Two cross members tie the rails of a shuttle bed together from below and carry its air cylinders. Dimensions are from the cabinet's centre line.

- The outer rails are 50 mm wide, with centres at ±405 mm. Two inner beams cross at ±141 mm. All are welded to its top.
- The side doors reach inward to ±410 mm at this height.
- One cylinder foot is centred on the line, another 300 mm to one side. Each has two M5 screws, 32 mm apart across the cabinet.
- Each inner beam can press down with 400 N.
- A cylinder pushes with 147 N along the cabinet, 26 mm above the bearer.
- Sag under the inner beams: at most 0.2 mm.
- A drip pan is welded to its flat underside.

Yearly need: 400.

The doors decide the length. A bearer as wide as the outer rails would stand in their way, so it is sawn to 810 mm and ends under the rails' centres, 5 mm short of the doors. Half of each rail's width still rests on it for the weld.

Two loads of 400 N, each 264 mm in from a support, bend a 50 × 50 × 5 mm tube by about 0.1 mm, at under 10 MPa. The closed section also resists the small twist from the cylinder's push, and gives flat faces to rails above and pan below.

Four M5 holes in the top, at ±16 mm and at 284 and 316 mm, are drilled and tapped in the 5 mm wall only once the frame is welded, with a magnetic drill and a jig laid across both bearers: the 5.5 mm holes in the cylinders' feet forgive just 0.25 mm each way. S235 welds readily to the rest of the frame.

CAD program (CadQuery, mm):

```python
"""Bearer."""

import cadquery as cq

WIDTH = 870
SHEET = 2
SIDE = WIDTH / 2
INNER = SIDE - SHEET
FRAME_PLAY = 3  # between the welded frame and the cabinet's side sheets
FRAME_SIDE = INNER - FRAME_PLAY
TUBE = 50
FRAME_WALL = 5
TUBE_R = 7.5
CYLINDER_Y = 300
CYLINDER_FEET = (435, 16)


def about(width):
    return -width / 2, width / 2


RAIL_Y = FRAME_SIDE - TUBE / 2
BEARER_L = 2 * RAIL_Y
DRIVE_LINES = (CYLINDER_Y, 0)


def box_tube(w, h, length, r=TUBE_R, wall=FRAME_WALL):
    outer = cq.Workplane("XY").box(w, length, h).edges("|Y").fillet(r)
    bore = cq.Workplane("XY").box(w - 2 * wall, length, h - 2 * wall).edges("|Y").fillet(r - wall)
    return outer.cut(bore)


def make_bearer():
    places = [(0, y + v) for y in DRIVE_LINES for v in about(2 * CYLINDER_FEET[1])]
    holes = (
        cq.Workplane("XY", origin=(0, 0, TUBE / 2))
        .pushPoints(places)
        .circle(5 / 2)
        .extrude(-FRAME_WALL)
    )
    return box_tube(TUBE, TUBE, BEARER_L).cut(holes)


result = make_bearer()
```
